- Three belt-drive motors in a robot arm each need a mount that lets the belt be tensioned. That makes 1,200 a year.
- Datum: the motor's shaft axis; x is the direction of tensioning.
- Motor: 60 mm square, up to 2 kg, spigot 50 mm across and 3 mm high, four 5.5 mm holes on a 70 mm circle at 45°. Its flange is 7 mm thick and its screws are M5 x 12.
- Housing: four M5 threads at x ±19 and y ±41 mm, in the floor of a milled pocket. The tightest pocket is 70 mm in x and 100 mm in y, with 10 mm corners.
- Travel wanted: about 2 mm each way.
- Belt pull: 300 N at peak, along x.
- The motor goes in from the pocket's open side, with its body through a window in the floor.

The mount has to slide, centre the motor and hold its screws, all within a shallow pocket. A flat plate does it.

At 5 mm thick, S235 gives the M5 motor screws six turns, and they end flush: 12 - 7 = 5 mm. The outline is 66 x 97 mm, so it can move 2 mm each way in the 70 mm pocket. Its corners are cut back to pass the pocket's 10 mm corners at the ends of that travel.

Four slots, 9 x 5.5 mm along x, take the housing screws. They are lasered with the outline. The spigot's hole is lasered at 48 mm and then bored to 50 mm, because a laser edge is too rough to centre a motor. The motor's threads are tapped in the same set-up, so they stay true to the bore. Zinc plating protects the plate.

CAD program (CadQuery, mm):

```python
"""Motor plate. Slides in its slots to tension the belt."""

import cadquery as cq

LEAD_IN = 0.8
CLEAR = {3: 3.4, 4: 4.5, 5: 5.5, 6: 6.6, 8: 9, 10: 11, 12: 13.5, 16: 18}

SERVO_PILOT = 50
SERVO_CIRCLE = 70
PLATE_SLOTS = (-19, 19), (-41, 41)
PLATE_THICK = 5

plate = (
    cq.Workplane("XY")
    .polyline([(33, -32), (33, 32), (28, 48.5), (-28, 48.5), (-33, 32), (-33, -32), (-28, -48.5), (28, -48.5)])
    .close()
    .extrude(PLATE_THICK)
    .edges("|Z and (>Y or <Y)")
    .fillet(3)
)

slots = (
    cq.Workplane("XY")
    .pushPoints([(x, y) for x in PLATE_SLOTS[0] for y in PLATE_SLOTS[1]])
    .rect(9, CLEAR[5])
    .extrude(PLATE_THICK)
    .edges("|Z")
    .fillet(2.7)
)
plate = plate.cut(slots)

# motor pilot, with its lead-in on the motor's side
plate = plate.faces(">Z").workplane(origin=(0, 0, PLATE_THICK)).hole(SERVO_PILOT)
plate = plate.faces("<Z").edges(cq.selectors.RadiusNthSelector(-1)).chamfer(LEAD_IN)

# motor threads, M5
result = (
    plate.faces(">Z")
    .workplane(origin=(0, 0, PLATE_THICK))
    .polarArray(SERVO_CIRCLE / 2, 45, 360, 4)
    .hole(5)
)
```
